- Keeps a small pawl pressed into a toothed rim while the pawl swings through 28°.
- Datum: the pawl's pivot pin at (0, 0), 5 diameter; sizes in mm, seen from the front.
- Room along the pin: 2.35, between the back of the pawl's eye and a steel cheek.
- Pawl: it points up and to the right at 55°. Its lower right edge can be pushed at about (8.4, 6.3), and the pawl has to be turned anticlockwise. Up to 13 from the pin it lies in front of the room given; beyond that it fills most of it.
- Fixed support: a 3 mm cross pin at (-1.6, 15.8), which moves with the cheek.
- It must stay in place without fasteners while the pawl is put in after it.
- Greased; cycles at every squeeze, about 1,000 a day.
- 8,000 a year.

With only 2.35 mm along the pin, a torsion spring round that pin fits where a compression spring would not. It is coiled from 0.7 mm spring steel wire.

With the pawl in the teeth, the coil has about 1.8 turns and is 2.0 mm high, so it stays free between eye and cheek. Its inside diameter is then 5.5 mm, which leaves 0.5 mm on the 5 mm pin.

One leg is about 17 mm long. It rests against the cross pin and reaches 2 mm past the point of contact, so it cannot slip off. The other is about 9 mm long and ends in a bend of 1 mm radius with 2 mm of straight wire pointing forwards. That hook catches the pawl's lower right edge and pushes it anticlockwise into the teeth.

The model shows the spring in its free shape, as it is wound. A spring wound to the shape that it has with the pawl in the teeth would press on nothing there, while the pawl can turn 22° further anticlockwise. So the hooked leg stands 30° further anticlockwise when free, which makes 1.7 turns of 5.8 mm inside diameter. At about 1 N·mm per degree, that leaves 8 N·mm at the anticlockwise end of the swing and gives about 35 N·mm at the other, 6° clockwise of the pawl's place in the teeth. The wire then sees about 1,150 MPa, a little over half the strength of 0.7 mm music wire (about 2,100 MPa).

The model, in FreeCAD:

```python
"""Feed spring in its free shape, worked out from its fitted shape with the pawl in the teeth."""

import math
import FreeCAD as App
import Part
from FreeCAD import Vector


def polar(length, angle):
    return Vector(length * math.cos(math.radians(angle)), length * math.sin(math.radians(angle)), 0)


def heading(way):
    return math.degrees(math.atan2(way.y, way.x))


FEED_PIVOT = Vector(8.5, -6.9, 0)
STOP_PIN_D = 3
FEED_DROP = 21.7
FEED_WAY = 55
FEED_TOP = 3.7
FEED_BACK = -3.3
FEED_HOOK = 10
FEED_STOP = FEED_PIVOT + polar(15, FEED_WAY + FEED_DROP) + polar(FEED_TOP + STOP_PIN_D / 2, FEED_WAY + FEED_DROP + 90)  # the cross pin, which also ends the pawl's anticlockwise swing


def on_strut(along, across):
    return polar(along, FEED_WAY) + polar(across, FEED_WAY + 90)


def coil(wire, radius, turns, hand, posts, over, hook=0):
    """Sizes of a torsion spring whose legs lie against two posts (place from its axis, radius) and reach over them."""
    angles, legs = [], []
    for (post, r), side, extra in zip(posts, (1, -1), over):
        reach = radius + r + wire / 2
        angles.append(heading(post) + side * math.degrees(math.acos(reach / post.Length)))
        legs.append(math.sqrt(post.Length**2 - reach**2) + extra)
    return dict(wire=wire, radius=radius, pitch=hand * (wire + 0.04), start=angles[0], sweep=(angles[1] - angles[0]) % 360 + 360 * turns, legs=legs, hook=hook)


WIND_UP = 30  # degrees from the free shape to the fitted one; the pawl can give back FEED_DROP of them
HOOK_BEND = 1
FEED_COIL = coil(0.7, 3.1, 1, -1, [(on_strut(FEED_HOOK, FEED_BACK - 0.62), -0.35), (FEED_STOP - FEED_PIVOT, STOP_PIN_D / 2)], (-HOOK_BEND, 2), hook=2)


def let_go(c, angle):
    """The same wire unwound: its first leg turns anticlockwise by the angle, and the coil opens."""
    sweep = c["sweep"] - angle
    return {**c, "radius": c["radius"] * c["sweep"] / sweep, "start": c["start"] + angle, "sweep": sweep}


def rise(c):
    return c["pitch"] * c["sweep"] / 360


def bezier(poles):
    curve = Part.BezierCurve()
    curve.setPoles(poles)
    return curve.toShape()


def wire_path(c):
    """The wire's centre line, from the first leg to the second."""
    steps = round(c["sweep"] / 90)
    angles = [c["start"] + c["sweep"] * k / steps for k in range(steps + 1)]
    points = [polar(c["radius"], a) + Vector(0, 0, rise(c) * k / steps) for k, a in enumerate(angles)]
    ways = [(polar(2 * math.pi * c["radius"], a + 90) + Vector(0, 0, c["pitch"] * (0 < k < steps))).normalize() for k, a in enumerate(angles)]
    into, out = ways[0], ways[-1]
    arm = 4 / 3 * c["radius"] * math.tan(math.radians(c["sweep"] / steps / 4))
    turns = [
        bezier([p, p + u * arm, q - v * arm, q])
        for p, q, u, v in zip(points, points[1:], ways, ways[1:])
    ]
    up = Vector(0, 0, 1)
    tip = points[0] - into * c["legs"][0]
    knee = tip + (up - into) * HOOK_BEND
    middle = tip + up * HOOK_BEND - (up + into) * (HOOK_BEND / math.sqrt(2))
    return [
        Part.makeLine(knee + up * c["hook"], knee),
        Part.Arc(knee, middle, tip).toShape(),
        Part.makeLine(tip, points[0]),
        *turns,
        Part.makeLine(points[-1], points[-1] + out * c["legs"][1]),
    ]


c = let_go(FEED_COIL, WIND_UP)

path = wire_path(c)
profile = Part.Wire(Part.makeCircle(c["wire"] / 2, path[0].Vertexes[0].Point, Vector(0, 0, -1)))
result = Part.Wire(path).makePipeShell([profile], True, False, 1)
Part.show(result)
```
